A vented steel shelf tray sags in the middle unless something under its deck carries about 490 N, spread along its length, to the two end walls. Please design that piece.

Measure from the deck's underside and the tray's centre. The end walls' inner faces are 697.6 mm apart, with a 1.2 mm inside radius where they meet the deck, and they reach 35.8 mm down. The deck is solid for 52.5 mm each side of the centreline; beyond that are air slots that must stay open. The end walls are solid from 17.5 to 52.5 mm each side of the centreline, with air slots on either side of that. Deck and end walls are 1.21 mm steel, and nothing may stand proud on top.

The piece goes in from below before the tray is washed. It must hold no water afterwards, and no exposed face may be left to rust. We build 10,000 trays a year, with one in each.

A beam under a thin deck works best deep and joined to it, so I choose a hat section open towards the deck, 70 mm wide and 35 mm deep, in 0.76 mm DC01. Its 15 mm flanges are spot welded to the solid strip and end 50 mm from the centre, clear of the air slots. With the strip as its top, it bends about 0.3 mm under 490 N.

At each end both walls run on and turn outward as tabs 28 mm high. These are welded to the solid parts of the end wall and hand over the load. Over the tabs it measures 697 mm, 0.3 mm short at each end, so that it drops in. The flanges stop at 690 mm and clear the corner radius.

The deck closes the hat, so seven 70 × 40 mm windows in the floor let the wash drain and powder reach the inside.

It is turret punched and folded; 6,900 m a year is too little for forming rolls.

The part in CadQuery (millimetres):

```python
"""Stiffener. A hat section, open upward; the origin is its middle."""

import cadquery as cq

TRAY_L = 700
TRAY_T = 1.21  # 18 gauge
HAT_T = 0.76  # 22 gauge
HAT_R = 1.2
HAT_W, HAT_H, HAT_L = 70, 35, 690
HAT_FLANGE = 15  # also the width of the tabs
TAB_H = 28
TAB_GAP = 0.3  # to each end wall, so that it drops in; the electrodes draw the tabs onto the walls
HAT_SPAN = TRAY_L - 2 * (TRAY_T + TAB_GAP)  # over the tabs
WINDOW_L, WINDOW_W = 70, 40  # in its floor: the wash drains and the powder gets in
WINDOWS, WINDOW_PITCH = 7, 80

tip = HAT_W / 2 + HAT_FLANGE
outer, inner = HAT_W / 2, HAT_W / 2 - HAT_T  # faces of the walls
top, under = HAT_H / 2, HAT_H / 2 - HAT_T  # faces of the flanges


def bends(body, height):
    """The sharp edges of the bends at this height, above and below the middle."""
    return body.edges("|Y").filter(
        lambda e: abs(abs(e.Center().z) - height) < 0.01 and abs(e.Center().x) < tip - 0.01
    )


hat = (
    cq.Workplane("XZ")
    .polyline(
        [
            (-tip, top), (-inner, top), (-inner, -under), (inner, -under), (inner, top), (tip, top),
            (tip, under), (outer, under), (outer, -top), (-outer, -top), (-outer, under), (-tip, under),
        ]
    )
    .close()
    .extrude(HAT_L / 2, both=True)
)
hat = bends(hat, under).fillet(HAT_R)
hat = bends(hat, top).fillet(HAT_R + HAT_T)

# each wall runs on and turns outward as a tab
pocket = (
    cq.Workplane("XY")
    .box(2 * HAT_FLANGE, HAT_SPAN - 2 * HAT_T, 2 * TAB_H, centered=(False, True, True))
    .edges("|Z and <X")
    .fillet(HAT_R)
    .translate((outer, 0, 0))
)
tabs = (
    cq.Workplane("XY")
    .box(tip - inner, HAT_SPAN, TAB_H, centered=(False, True, True))
    .edges("|Z and <X")
    .fillet(HAT_R + HAT_T)
    .translate((inner, 0, 0))
    .cut(pocket)
)

windows = (
    cq.Workplane("XY")
    .rarray(1, WINDOW_PITCH, 1, WINDOWS)
    .slot2D(WINDOW_L, WINDOW_W, 90)
    .extrude(-HAT_H / 2)
)

result = hat.union(tabs).union(tabs.mirror("YZ")).cut(windows)
```
